An inspection robot charges from two live metal contacts that hang beside its overhead rail, and this part carries both contacts and insulates them from the rail and from each other. Measured from the middle of the rail's top face, the rail is 60 mm wide and has M4 threads 18 mm to each side. The contacts are 10 mm wide bars, centred 45 mm to each side, with their top faces 24 mm below the rail's top and an M4 thread in each. They carry 29.4 V and 6 A, and sprung posts push each up with as much as 13 N. The place is damp and dusty, and screws must stay tight for years. We need 400 a year.

The part has to reach over the rail, down both sides, and insulate. I cut it as one flat bridge from 10 mm acetal plate: the laser gives the whole outline, and only the holes need a drill jig.

The bar over the rail is 8 mm high. The legs end 24 mm below the rail's top, exactly where the contacts' top faces lie. The gap over the rail is 60.6 mm, so the saddle drops on with 0.3 mm a side. Each contact then hangs 10 mm clear of the flange's edge.

Acetal creeps under a tight screw. All four holes are therefore 6 mm, for metal sleeves as long as the holes: 8 mm over the rail and 32 mm through the legs. The screws clamp metal, and the plastic only locates. A 6 mm hole leaves 2 mm of wall on each side of the plate, enough for 13 N.

CAD program (build123d, mm):

```python
"""Dock saddle. Insulator that straddles the rail's top, which lies on y = 0."""

from build123d import *

RAIL_W = 60
RAIL_H = 100
RAIL_Z = 172
HANGER_X = 18
POST_X = 45
POST_Z = 164
POST_H = 53
TIP_H = 20
DOCK_PRESS = 4
DOCK_BAR = 8
DOCK_T = 10
SHOE_H = 15
SLEEVE_D = 6
SHOE_Z = POST_Z + POST_H + TIP_H - DOCK_PRESS
Y = Vector(0, 1, 0)
UNDER = (Align.CENTER, Align.CENTER, Align.MAX)
CUT = Mode.SUBTRACT
SIDES = (1, -1)


def frame(origin, way, across=None):
    return Plane(origin, x_dir=across, z_dir=way).location


def facing(way, points):
    return [frame(p, way) for p in points]


def drill(way, points, d, depth, sink=0, recess=None):
    """Holes in a face that looks along way, with a countersink or lead-in of diameter sink, or a counterbore (d, depth)."""
    with Locations(*facing(way, points)):
        Cylinder(d / 2, depth, align=UNDER, mode=CUT)
        if sink:
            Cone(d / 2, sink / 2, (sink - d) / 2, align=UNDER, mode=CUT)
        if recess:
            Cylinder(recess[0] / 2, recess[1], align=UNDER, mode=CUT)


SADDLE_DROP = RAIL_Z + RAIL_H - SHOE_Z - SHOE_H

outer, inner = POST_X + 7, RAIL_W / 2 + 0.3
half = [(inner, 0), (inner, -SADDLE_DROP), (outer, -SADDLE_DROP), (outer, DOCK_BAR)]
with BuildPart() as saddle:
    with BuildSketch(Plane.XY.offset(-DOCK_T / 2)) as outline:
        Polygon(*half, *[(-x, y) for x, y in half[::-1]], align=None)
        fillet(outline.vertices().group_by(Axis.Y)[-1], 2)
    extrude(amount=DOCK_T)
    drill(Y, [(s * HANGER_X, DOCK_BAR, 0) for s in SIDES], SLEEVE_D, DOCK_BAR)
    drill(Y, [(s * POST_X, DOCK_BAR, 0) for s in SIDES], SLEEVE_D, DOCK_BAR + SADDLE_DROP)

result = saddle.part
```
